- Body and fixed jaw of an adjustable wrench; 30,000 a year.
- Datum: throat floor x = 0, fixed gripping face y = 0, opening towards −y, mid-plane z = 0.
- Sliding jaw, 39 mm travel: web 3.5 mm thick to x = 4.65 (closed, it also fills y < x + 5 ahead of x = 0), then slide 7.2 mm thick to x = 12.1, back corners R3. Pointer 12.5 mm below its gripping face.
- Worm Ø13.2 × 17.2, axis x = 16.3 along y, thrust face y = −32.5, thumbed from both faces; thrust 3.3 kN.
- Pin Ø3.9 × 36, outer 6 mm M5, tip y = −11.
- Moulded grip, 65 to 183 mm along an axis from (0, −18), 15° towards −y; room inside 20 × 12 mm at 76, 26 × 14 at 164.
- Jaw at most 5 mm thick along a 21 mm flat; corner load 3.3 kN at x = −21.

Thin jaw, thick head and slender handle in one piece, at 30,000 a year, call for a drop forging. 42CrMo4 hardens enough for a 4.5 mm blade under 3.3 kN.

- The guide is 7.3 mm across and its slot 3.6 mm, 0.1 mm over the slide and web. It runs right through the head so that a broach can cut it.
- The window is 17.5 mm long and gives the worm 0.3 mm of end play. Its front corners, in the loaded cheeks, have R2.5.
- The pin's hole is reamed to 4 mm on both sides of the window, blind at the far end and tapped M5 at its mouth. That leaves 1.65 mm of wall to the guide.
- Ticks every 1 mm, 0.15 mm deep, start at y = −12.5 to meet the pointer.
- The tang swells from a 16 × 7.2 mm waist to about 18 × 9.3 mm, so the grip cannot pull off. It stays as forged.
- Sunken panels thin the neck to 4.4 mm along its middle, where bending stress is lowest.

The model, in FreeCAD:

```python
"""Frame."""

from math import copysign, cos, radians, sin, tan
import FreeCAD as App
import Part
from FreeCAD import Vector

OPENING = 39  # takes hexagons to M24, 36 across flats (ISO 272)
HEAD_T, TAPER = 12.2, 6  # thickness at the front; slope of each ground face
BLADE_T, TIP_X = 4.5, -34.6  # the blades lie flush with the lower face
STEP_X, STEP_R = -8.5, 2.3
THROAT, THROAT_R = 5.5, 3.3
RIDGE_X, NECK_X, NECK_T, WEB_T = 9.5, 14.8, 8.4, 4.4
DRAFT, EDGE_R = 5, 1.2
FACE_STOCK, UNDER_STOCK, STOCK = 1.2, 0.45, 1.8  # on the forgings; they are located by the lower face, which is only ground
SCALE_Y, TICK_DEPTH, TICK_ANGLE = -12.5, 0.15, 60
TICKS = [(SCALE_Y - mm, 3.3 if mm % 10 == 0 else 2.6 if mm % 5 == 0 else 2) for mm in range(OPENING + 1)]  # place, length
GUIDE_X, GUIDE_H, SLOT_H = 4.6, 7.3, 3.6  # x of the shoulders
PLAY = 0.05  # a side
GUIDE_R = 0.5
LIP_CHAMFER = 0.3
BACK_R = 3
SLOT_END_Y, SLOT_END_R = 7.5, 1.6  # the slot's slanted end in the fixed jaw has a round floor
TIP_GAP = 0.2
WORM_X = 16.3
WINDOW_X, WINDOW_Y, WINDOW_R = (9.4, 23.7), (-32.5, -15), (2.5, 1)  # the larger corners lie in the loaded cheeks
ROOT_D = 9.2  # stub teeth: they leave a stout wall round the pin, in the worm and behind the guide
RACK_X = WORM_X - ROOT_D / 2 - TIP_GAP
STOP_X = RACK_X + 0.6
BORE_D = 4
TAP_D = 4.2
THREAD_D = 5
HOLE_END_Y, TAPPED_Y, TAP_HOLE_Y, POINT_ANGLE = -11.5, -39.5, -37, 118
HANDLE_Y, HEAD_ANGLE = -18, 15
HANDLE = App.Placement(Vector(0, HANDLE_Y, 0), App.Rotation(Vector(0, 0, 1), -HEAD_ANGLE))
RECESS_W, RECESS_END = 7.8, 84
WAIST_X, WAIST_W, WAIST_T, TANG_END, TANG_W, TANG_T = 76, 16, 7.2, 180, 18, 9.4


def slope(angle):
    return tan(radians(angle))


def both_sides(corners):
    return [*((x, -y, r) for x, y, r in corners), *reversed(corners)]


def face_z(x):
    return HEAD_T / 2 + x * slope(TAPER)


def on_handle(x, y, radius=0):
    place = HANDLE.multVec(Vector(x, y, 0))
    return place.x, place.y, radius


SIDE = App.Placement(Vector(0, 100, 0), App.Rotation(Vector(1, 0, 0), 90))  # side view: x and z, extruded towards -y
FACE = App.Placement(Vector(0, 0, face_z(0)), App.Rotation(Vector(0, 1, 0), -TAPER))
UNDERSIDE = App.Placement(Vector(0, 0, -face_z(0)), App.Rotation(Vector(0, 1, 0), TAPER))
BLADE = App.Placement(Vector(0, 0, BLADE_T / cos(radians(TAPER)) - face_z(0)), App.Rotation(Vector(0, 1, 0), TAPER))
STEP = BLADE.inverse().multVec(Vector(STEP_X, 0, face_z(STEP_X)))
FRAME_OUTLINE = [
    (TIP_X, -STOCK, 1.7), (-6.3, -STOCK, 3), (-STOCK, -6.3, 3), (-STOCK, -59, 2.2), (6, -56.6, 20), on_handle(41.5, -9.3, 50), on_handle(67, -9, 20),
    on_handle(WAIST_X + 4, -WAIST_W / 2, 20), on_handle(TANG_END, -TANG_W / 2, 4), on_handle(TANG_END, TANG_W / 2, 4), on_handle(WAIST_X - 4, WAIST_W / 2, 20),
    on_handle(58, 9.1, 50), (33.5, -14.2, 62), (6.5, 15, 15), (-12.3, 14.2, 40), (TIP_X, 1.5, 1.7)]
RECESS_OUTLINE = [
    (23, -31.5, 0), on_handle(46, -RECESS_W / 2, 80), on_handle(RECESS_END, -RECESS_W / 2, 3),
    on_handle(RECESS_END, RECESS_W / 2, 3), on_handle(47, RECESS_W / 2, 80), (23, -16.6, 0)]
THROAT_OUTLINE = [(-40, 0, 0), (-40, -65, 0), (0, -65, 0), (0, -THROAT, THROAT_R), (-THROAT, 0, THROAT_R)]
GUIDE_SECTION = both_sides([
    (-0.6, SLOT_H / 2 + LIP_CHAMFER, 0), (0, SLOT_H / 2 + LIP_CHAMFER, 0), (LIP_CHAMFER, SLOT_H / 2, 0), (GUIDE_X - LIP_CHAMFER, SLOT_H / 2, 0),
    (GUIDE_X, SLOT_H / 2 + LIP_CHAMFER, 0), (GUIDE_X, GUIDE_H / 2, GUIDE_R), (STOP_X + PLAY, GUIDE_H / 2, BACK_R + PLAY)])
WINDOW_MID_Y, WINDOW_L = sum(WINDOW_Y) / 2, WINDOW_Y[1] - WINDOW_Y[0]
WINDOW_OUTLINE = [(x, WINDOW_MID_Y + y, r) for x, y, r in both_sides([(x, WINDOW_L / 2, r) for x, r in zip(WINDOW_X, WINDOW_R)])]
PIERCED_X = (12.3, WINDOW_X[1] - STOCK)  # the window as forged leaves the guide's drill in solid metal
WINDOW_RIM = {  # height: one side of the sloping rim, about the window's middle line
    1.4: [(13, 3, 1), (16, 6.2, 2), (23.3, 6.2, 1)],
    9: [(5.4, 8.2, 2), (13.1, 13.8, 2), (32, 13.8, 1)]}
UPPER_DIE = [(-40, 3.7, 0), (STEP_X - 5.2, 1.7, 3), (STEP_X - 1.9, face_z(STEP_X - 1.9) + FACE_STOCK, 2)]  # the step to the blade is forged
LOWER_DIE = [(-40, face_z(-40) + UNDER_STOCK, 0)]


def outline(corners):
    """A closed wire from corners with their radii."""
    points = [Vector(x, y, 0) for x, y, _ in corners]
    spans = []
    for i, (_, _, radius) in enumerate(corners):
        corner = start = middle = end = points[i]
        if radius:
            back = (points[i - 1] - corner).normalize()
            ahead = (points[(i + 1) % len(points)] - corner).normalize()
            half = back.getAngle(ahead) / 2
            start = corner + back * (radius / tan(half))
            middle = corner + (back + ahead).normalize() * (radius / sin(half) - radius)
            end = corner + ahead * (radius / tan(half))
        spans.append((start, middle, end))
    edges = []
    for i, (start, middle, end) in enumerate(spans):
        if corners[i][2]:
            edges.append(Part.Arc(start, middle, end).toShape())
        edges.append(Part.LineSegment(end, spans[(i + 1) % len(spans)][0]).toShape())
    return Part.Wire(edges)


def widened(corners, distance):
    """The corners of a counterclockwise outline, offset outwards."""
    points = [Vector(x, y, 0) for x, y, _ in corners]
    moved = []
    for i, (x, y, radius) in enumerate(corners):
        before = (points[i] - points[i - 1]).normalize()
        after = (points[(i + 1) % len(points)] - points[i]).normalize()
        shift = distance / (1 + before.dot(after))
        if radius:
            radius += distance * copysign(1, before.cross(after).z)
        moved.append((x + (before.y + after.y) * shift, y - (before.x + after.x) * shift, radius))
    return moved


def prism(corners, place, length):
    solid = Part.Face(outline(corners)).extrude(Vector(0, 0, length))
    solid.Placement = place
    return solid


def flared(corners, origin, height, angle):
    """A prism that widens upwards and keeps its sharp corners."""
    bottom = outline(corners).translated(origin)
    top = outline(widened(corners, height * slope(angle))).translated(origin + Vector(0, 0, height))
    return Part.makeLoft([bottom, top], True, True)


def mirrored(shape):
    return shape.mirror(Vector(0, 0, 0), Vector(0, 0, 1))


def drafted(plan, top, draft=DRAFT, edge_r=EDGE_R):
    """What lies above a parting at z = 0: its plan, with draft, under the side line top, with rounded edges."""
    above = prism([*top, (top[-1][0], 12, 0), (top[0][0], 12, 0)], SIDE, 200)
    body = flared(plan, Vector(0, 0, 0), 9, -draft).cut(above)
    upper = [e for f in body.Faces if f.BoundBox.ZMin > 0.5 for e in f.Edges]
    rim = [e for e in upper if sum(e.isSame(other) for other in upper) == 1]
    return body.makeFillet(edge_r, rim)


def forged(plan, ridge_x, behind):
    """Both halves of a forging; behind is the side line that they share beyond the head's ridge."""
    lower = drafted(plan, [*LOWER_DIE, (ridge_x + 0.9, face_z(ridge_x + 0.9) + UNDER_STOCK, 2), *behind])
    upper = drafted(plan, [*UPPER_DIE, (ridge_x, face_z(ridge_x) + FACE_STOCK, 2), *behind])
    return mirrored(lower).fuse(upper)


def recess():
    """The sunken panels of the neck."""
    panel = flared(RECESS_OUTLINE, Vector(0, 0, WEB_T / 2), 4, 40)
    floor = min(panel.Faces, key=lambda f: f.CenterOfMass.z)
    panel = panel.makeFillet(2, sorted(floor.Edges, key=lambda e: e.CenterOfMass.x)[1:])
    return panel.fuse(mirrored(panel))


def jaw_relief():
    """What is taken off both jaws: the two ground faces and the step down to the blade."""
    step = prism([(-50, 0, 0), (STEP.x, 0, STEP_R), (STEP.x, 8, 0), (-50, 8, 0)], BLADE * SIDE, 200)
    upper = Part.makeBox(120, 200, 5, Vector(-60, -100, 0))
    upper.Placement = FACE
    lower = Part.makeBox(120, 200, 5, Vector(-60, -100, -5))
    lower.Placement = UNDERSIDE
    return upper.fuse(lower).fuse(step)


def frame_forging():
    sections = [outline(both_sides(side)).translated(Vector(0, WINDOW_MID_Y, z)) for z, side in WINDOW_RIM.items()]
    pierced = flared(both_sides([(x, WINDOW_L / 2 - STOCK, 2) for x in PIERCED_X]), Vector(0, WINDOW_MID_Y, 0), 7, 7)
    rim = Part.makeLoft(sections, True, True).fuse(pierced)
    rim = rim.fuse(mirrored(rim))
    return (
        forged(FRAME_OUTLINE, RIDGE_X, [(NECK_X, NECK_T / 2, 8), (WAIST_X, WAIST_T / 2, 200), (TANG_END, TANG_T / 2, 0)])
        .cut(recess())
        .cut(rim)
    )


frame = frame_forging().cut(jaw_relief())

# throat and window
for corners in (THROAT_OUTLINE, WINDOW_OUTLINE):
    frame = frame.cut(prism(corners, App.Placement(Vector(0, 0, -10), App.Rotation()), 20))

# the guide runs right through
frame = frame.cut(prism(GUIDE_SECTION, SIDE, 200))
slot_end = App.Placement(Vector(0, SLOT_END_Y, 0), App.Rotation(Vector(0, 0, 1), -45) * SIDE.Rotation)
frame = frame.cut(prism(both_sides([(x, SLOT_H / 2, SLOT_END_R) for x in (0, 14)]), slot_end, 16))

# pin hole
point = HOLE_END_Y + BORE_D / 2 / slope(POINT_ANGLE / 2)
hole = [(0, -60), (THREAD_D, -60), (THREAD_D, TAPPED_Y), (TAP_D, TAPPED_Y), (TAP_D, TAP_HOLE_Y), (BORE_D, TAP_HOLE_Y), (BORE_D, HOLE_END_Y), (0, point)]
profile = Part.makePolygon([Vector(WORM_X + d / 2, y, 0) for d, y in hole + hole[:1]])
frame = frame.cut(Part.Face(profile).revolve(Vector(WORM_X, 0, 0), Vector(0, 1, 0), 360))

half = 2 * TICK_DEPTH * slope(TICK_ANGLE / 2)
ticks = []
for y, length in TICKS:
    corners = [(y, -TICK_DEPTH), (y + half, TICK_DEPTH), (y - half, TICK_DEPTH), (y, -TICK_DEPTH)]
    tick = Part.Face(Part.makePolygon([Vector(-1, v, w) for v, w in corners])).extrude(Vector(length + 1, 0, 0))
    tick.Placement = FACE
    ticks.append(tick)
frame = frame.cut(ticks)

result = frame.removeSplitter()
Part.show(result)
```
